- Front end of a 200 W servo motor: joins it to the machine and carries the front bearing. Datum: mounting face, z rearward.
- Machine: pilot 50 h7, 3 high; four M5 screws on a 70 circle at 45°; 60 x 60 outline.
- Bearing 15 x 35 x 11 from z = 1 to 12. Its outer ring slides; a spring washer in front of it pushes with up to 90 N.
- Shaft, 15 across, turns through the front. No rubbing seal, but keep the gap small.
- Motor body: 60 square with 39 flats, butts at z = 8 with anaerobic sealant on its whole face, bore 53. Four M3 screws from behind end at z = 4, at (-15.5, 26), (-26, -15.5), (15.5, -26), (26, 15.5). A 2 mm dowel at (-10.7, -27.6) reaches z = 4.
- Windings begin at z = 11.4, or 12.3 inside 42 diameter.
- Load: 382 N radial at the bearing. Coolant drips outside.
- 20,000 a year.

The bearing has to run true to the pilot, and everything else here is holes and shape. At 20,000 a year I die-cast it in A380 and turn only what has to be exact: mounting face, pilot, bearing seat, shaft hole, and the face and 2 mm spigot for the body. The die parts at the mounting face: the pilot draws forward and the rest rearward.

The load presses the seat with 382 / (35 x 11) = 1 MPa, so bare aluminium will do. The bearing boss stands free inside the rim, which keeps the boss about 3 mm thick and the wall in front of the bearing a little over 2, instead of one thick lump that would shrink and pore. Six ribs tie it to the rim. The ears are 6 mm thick.

A 15.6 mm hole leaves 0.3 mm round the shaft. The M3 threads are blind: drilled 6.3 deep from z = 8, they stop 1.7 mm short of the mounting face, and each screw gets 4 mm of thread. The outside is painted with the fitting faces masked.

CAD program (FreeCAD, mm):

```python
"""Front flange."""

import math
import FreeCAD as App
import Part
from FreeCAD import Vector

SIDE = 60
FLAT_W = 39                     # the flats between the corner notches
EDGE_R, NOTCH_R = 1, 4
FRAME_AT = 8
STOCK = 0.5                     # on the machined faces of castings
DRAFT_OUT, DRAFT_IN = 1.7, 4
BLEND_R = 0.5                   # in the inside corners of castings and mouldings
LEAD = 0.4                      # lead-in chamfer
PLAY = 0.04                     # off each spigot
M3 = (3, 0.5)
EAR_X, EAR_Y = 15.5, 26
BODY_SCREWS = [(-EAR_X, EAR_Y), (-EAR_Y, -EAR_X), (EAR_X, -EAR_Y), (EAR_Y, EAR_X)]
DOWEL_XY = (-10.7, -27.6)
DOWEL_D = 2
DOWEL_DEPTH = 4.3
FLANGE_T, FLANGE_R = 6, 3
PILOT_D, PILOT_H = 50, 3
RECESS_D, RECESS_DEPTH = 44, 1
LAND_D, LAND_H = 36, 0.3        # a low step in the recess, in front of the bearing
MOUNT_PCD, MOUNT_HOLE = 70, 5.5
SHAFT_HOLE = 15.6
SPIGOT_L = 2
FRONT_BOSS_D, FRONT_ROOM_D, FRONT_WEB_AT = 40.6, 48.6, 1.5
RIB_T, RIB_COUNT = 2.4, 6
FLANGE_TAP_DEPTH, FLANGE_DRILL_DEPTH = 5.4, 6.3
FRONT_BEARING, FRONT_BEARING_AT = (15, 35, 11, 21.4, 6), 1
BEARING_FIT = 0.01              # k5 on the shaft, so the bearings are C3; H7 in the housing
FRAME_BORE = 53

UP = Vector(0, 0, 1)


def turned(*points):
    """The solid turned from a (radius, z) outline."""
    outline = [Vector(r, 0, z) for r, z in points]
    return Part.Face(Part.makePolygon(outline + outline[:1])).revolve(Vector(), UP, 360)


def drilled(places, d, depth):
    """Cylinders going down from the frame face."""
    return [Part.makeCylinder(d / 2, depth, Vector(x, y, FRAME_AT - depth)) for x, y in places]


def drafted_disc(z, d, amount, angle):
    """A disc at z pulled along Z, its side leaning in by the draft and its seam midway between two ribs."""
    end_r = d / 2 - abs(amount) * math.tan(math.radians(angle))
    if amount < 0:
        disc = Part.makeCone(end_r, d / 2, -amount, Vector(0, 0, z + amount))
    else:
        disc = Part.makeCone(d / 2, end_r, amount, Vector(0, 0, z))
    return disc.rotated(Vector(), UP, 180 / RIB_COUNT)


def outline_edges(corners, z, inset=0):
    """The edges of a right-angled outline of counterclockwise (x, y, radius) corners, moved in by the inset."""
    points = [Vector(x, y, z) for x, y, r in corners]
    count = len(points)
    rounds = []
    for i, (x, y, r) in enumerate(corners):
        before = (points[i] - points[i - 1]).normalize()
        after = (points[(i + 1) % count] - points[i]).normalize()
        turn = round(before.cross(after).z)     # 1 at an outer corner, -1 in a notch
        inward = UP.cross(before) + UP.cross(after)
        corner = points[i] + inward * inset
        if r:
            r -= turn * inset
        middle = corner + inward * (turn * r * (1 - math.sqrt(0.5)))
        rounds.append((r, corner - before * r, middle, corner + after * r))
    edges = []
    for i, (r, start, middle, end) in enumerate(rounds):
        if r:
            edges.append(Part.Arc(start, middle, end).toShape())
        edges.append(Part.makeLine(end, rounds[(i + 1) % count][1]))
    return edges


def drafted(corners, z, height, angle):
    """An outline at z pulled up, its sides leaning in by the draft."""
    low = outline_edges(corners, z)
    high = outline_edges(corners, z + height, height * math.tan(math.radians(angle)))
    faces = [Part.Face(Part.Wire(low)), Part.Face(Part.Wire(high))]
    for a, b in zip(low, high):
        a0, a1 = a.valueAt(a.FirstParameter), a.valueAt(a.LastParameter)
        b0, b1 = b.valueAt(b.FirstParameter), b.valueAt(b.LastParameter)
        if isinstance(a.Curve, Part.Circle):
            faces.append(Part.makeLine(a0, b0).revolve(a.Curve.Center, a.Curve.Axis, 90))
        else:
            faces.append(Part.Face(Part.makePolygon([a0, a1, b1, b0, a0])))
    return Part.makeSolid(Part.makeShell(faces))


def rectangle(x, y, length, width, r=0):
    """The corners of a rectangle centred on (x, y)."""
    a, b = length / 2, width / 2
    return [(x - a, y - b, r), (x + a, y - b, r), (x + a, y + b, r), (x - a, y + b, r)]


def inside_corners(part):
    """The edges at which two faces meet in a hollow."""
    edges = []
    for edge in part.Edges:
        faces = part.ancestorsOfType(edge, Part.Face)
        if len(faces) != 2:
            continue
        middle = edge.valueAt((edge.FirstParameter + edge.LastParameter) / 2)
        a, b = [face.normalAt(*face.Surface.parameter(middle)) for face in faces]
        if math.degrees(a.getAngle(b)) > 20 and part.isInside(middle + (a - b) * 0.02, 1e-6, False):
            edges.append(edge)
    return edges


def body_section():
    """The square with its four notched corners."""
    a, b = SIDE / 2, FLAT_W / 2
    return [(a, -b, EDGE_R), (a, b, EDGE_R), (b, b, NOTCH_R),
            (b, a, EDGE_R), (-b, a, EDGE_R), (-b, b, NOTCH_R),
            (-a, b, EDGE_R), (-a, -b, EDGE_R), (-b, -b, NOTCH_R),
            (-b, -a, EDGE_R), (b, -a, EDGE_R), (b, -b, NOTCH_R)]


def flange_casting():
    """The flange as it leaves the die, which parts at the mounting face."""
    boss_end = FRONT_BEARING_AT + FRONT_BEARING[2] + STOCK
    rim_end = FRAME_AT + SPIGOT_L + STOCK
    core_r = FRONT_BEARING[1] / 2 - 0.3
    casting = drafted(rectangle(0, 0, SIDE, SIDE, FLANGE_R), -STOCK, FLANGE_T + STOCK, DRAFT_OUT)
    casting = casting.fuse(drafted(body_section(), -STOCK, FRAME_AT + 2 * STOCK, DRAFT_OUT)).removeSplitter()
    casting = casting.fuse(drafted_disc(-STOCK, PILOT_D + 2 * STOCK, STOCK - PILOT_H, DRAFT_IN)).removeSplitter()
    casting = casting.cut(drafted_disc(-PILOT_H, RECESS_D, RECESS_DEPTH, 30))
    casting = casting.fuse(drafted_disc(RECESS_DEPTH - PILOT_H, LAND_D, -LAND_H, 72)).removeSplitter()
    casting = casting.fuse(drafted_disc(FRAME_AT + STOCK, FRAME_BORE + 2 * STOCK, SPIGOT_L, DRAFT_IN)).removeSplitter()
    # the room round the bearing boss, and the ribs across it
    casting = casting.cut(drafted_disc(rim_end, FRONT_ROOM_D + 1, FRONT_WEB_AT - rim_end, DRAFT_IN))
    casting = casting.fuse(drafted_disc(FRONT_WEB_AT, FRONT_BOSS_D + 1, boss_end - FRONT_WEB_AT, DRAFT_IN - 1)).removeSplitter()
    rib = drafted(rectangle((FRONT_BOSS_D + FRONT_ROOM_D) / 4, 0, 6, RIB_T + 0.6), FRONT_WEB_AT, FRAME_AT - FRONT_WEB_AT, DRAFT_IN)
    ribs = [rib.rotated(Vector(), UP, i * 360 / RIB_COUNT) for i in range(RIB_COUNT)]
    casting = casting.fuse(ribs).removeSplitter()
    casting = casting.cut(drafted_disc(boss_end, 2 * core_r, STOCK - boss_end, DRAFT_IN - 1))
    casting = casting.cut(drafted_disc(STOCK, SHAFT_HOLE - 2 * STOCK, -PILOT_H, 2 * DRAFT_IN))
    casting = casting.Solids[0]
    return casting.makeFillet(BLEND_R, [e for e in inside_corners(casting) if abs(e.CenterOfMass.z - FLANGE_T) > 0.01])


pilot, spigot, bore = PILOT_D / 2 - 0.005, (FRAME_BORE - PLAY) / 2, (FRONT_BEARING[1] + BEARING_FIT) / 2
rim_end, boss_end = FRAME_AT + SPIGOT_L, FRONT_BEARING_AT + FRONT_BEARING[2]
flange = flange_casting()
# mounting face and pilot
flange = flange.cut(turned((SIDE, 0), (pilot, 0), (pilot, LEAD - PILOT_H), (pilot - 2 * LEAD, -LEAD - PILOT_H), (SIDE, -LEAD - PILOT_H)))
# spigot for the frame
flange = flange.cut(turned((SIDE, FRAME_AT), (spigot, FRAME_AT), (spigot, rim_end - LEAD), (spigot - LEAD, rim_end), (FRONT_ROOM_D / 2 - 1, rim_end),
                           (FRONT_ROOM_D / 2 - 1, boss_end + 1), (SIDE, boss_end + 1)))
# bearing seat, and the gap round the shaft
flange = flange.cut(turned((0, -PILOT_H), (SHAFT_HOLE / 2, -PILOT_H), (SHAFT_HOLE / 2, 0), (bore, 0), (bore, boss_end - LEAD), (bore + LEAD, boss_end),
                           (FRONT_BOSS_D / 2 + 1, boss_end), (FRONT_BOSS_D / 2 + 1, boss_end + 1), (0, boss_end + 1)))
mount_hole = Part.makeCylinder(MOUNT_HOLE / 2, PILOT_H + boss_end, Vector(MOUNT_PCD / 2, 0, -PILOT_H))
flange = flange.cut([mount_hole.rotated(Vector(), UP, angle) for angle in (45, 135, 225, 315)])
flange = flange.cut(drilled(BODY_SCREWS, M3[0], FLANGE_TAP_DEPTH))
flange = flange.cut(drilled(BODY_SCREWS, M3[0] - M3[1], FLANGE_DRILL_DEPTH))
flange = flange.cut(drilled([DOWEL_XY], DOWEL_D, DOWEL_DEPTH))
if not flange.isValid():
    flange.fix(1e-6, 1e-7, 1e-3)

result = flange
Part.show(result)
```
